We need a nut that sets and keeps the preload of two taper roller bearings on an actuator's output.

It runs on an M68 × 1 external thread, 6.5 mm long with a 0.8 mm chamfer at its rear end, followed by a relief that starts 1.5 mm behind the bearing's inner ring. Its front face presses on the bearing's inner ring, which is flat from about 72 to 89 mm diameter. From that face there is 9.5 mm of room to the rear, in a housing bore of 87 mm.

To be safe, take two ratings at once: a pull of 4.15 kN on the output and 413 Nm of tilt, which adds about 2.6 kN of bearing thrust: 6.8 kN in all. The nut turns with the output at up to 98 rpm, in oil.

The fitter works from the rear with that housing off; all but the nut's front 2 mm is then open from the side. He must be able to stop at any angle and lock it there, without damage to the thread, and reset it later. Build rate is 400 actuators a year, one nut each.

Preload decides the angle, so a lock with fixed notches won't do. Two radial M3 set screws with brass tips bear on the thread at any position and leave it unmarked. With a 1 mm pitch, 3.6° of turn moves the bearing 0.01 mm.

The nut is 84 mm across and 8 long. It clears the housing by 1.5 mm all round and bears on the inner ring over most of its width.

About 5.7 mm of thread engages. Taking half the pitch as solid, 6.8 kN over π × 68 × 2.85 mm² is about 11 MPa in shear. Plain C45, turned from tube and blackened, is ample.

Four holes in the rear face, 4 mm wide and 4 deep at 38 mm radius, take a face spanner. They stand at 45° to the set screws, so the holes don't meet.

The model, in OpenSCAD:

```openscad
// Lock nut. Its rear face lies on z = 0; its front face, at z = 8, presses on the bearing.

$fn = 96;
eps = 0.01;

EDGE = 0.3;
DRILL_POINT = 140;
NUT_D = 84;
NUT_H = 8;
NUT_CHAMFER = 0.5;
NUT_THREAD = 68;
// for a face spanner
NUT_PIN_D = 4;
NUT_PIN_DEPTH = 4;
NUT_PIN_R = 38;
NUT_PIN_ANGLES = [45, 135, 225, 315];
// set screws whose brass tips bear on the thread
NUT_LOCK_D = 3;
NUT_LOCK_Z = 3.2;
NUT_LOCK_ANGLES = [0, 180];

function point_length(d, point = DRILL_POINT) = d / 2 / tan(point / 2);

// A chamfered hole from z = 0 up, which ends in the point of its drill.
module hole(d, depth, mouth = EDGE) {
    rotate_extrude()
        polygon([
            [0, -eps],
            [d / 2 + mouth + eps, -eps],
            [d / 2, mouth],
            [d / 2, depth],
            [0, depth + point_length(d)]
        ]);
}

module nut_body() {
    outside = NUT_D / 2;
    inside = NUT_THREAD / 2;
    rotate_extrude($fn = 360)
        polygon([
            [inside + EDGE, 0],
            [outside - NUT_CHAMFER, 0],
            [outside, NUT_CHAMFER],
            [outside, NUT_H - NUT_CHAMFER],
            [outside - NUT_CHAMFER, NUT_H],
            [inside + EDGE, NUT_H],
            [inside, NUT_H - EDGE],
            [inside, EDGE]
        ]);
}

difference() {
    nut_body();

    for (a = NUT_PIN_ANGLES)
        rotate([0, 0, a])
            translate([NUT_PIN_R, 0, 0])
                hole(NUT_PIN_D, NUT_PIN_DEPTH);

    for (a = NUT_LOCK_ANGLES)
        rotate([0, 0, a])
            translate([NUT_THREAD / 2 - 1, 0, NUT_LOCK_Z])
                rotate([0, 90, 0])
                    cylinder(d = NUT_LOCK_D, h = (NUT_D - NUT_THREAD) / 2 + 2);
}
```
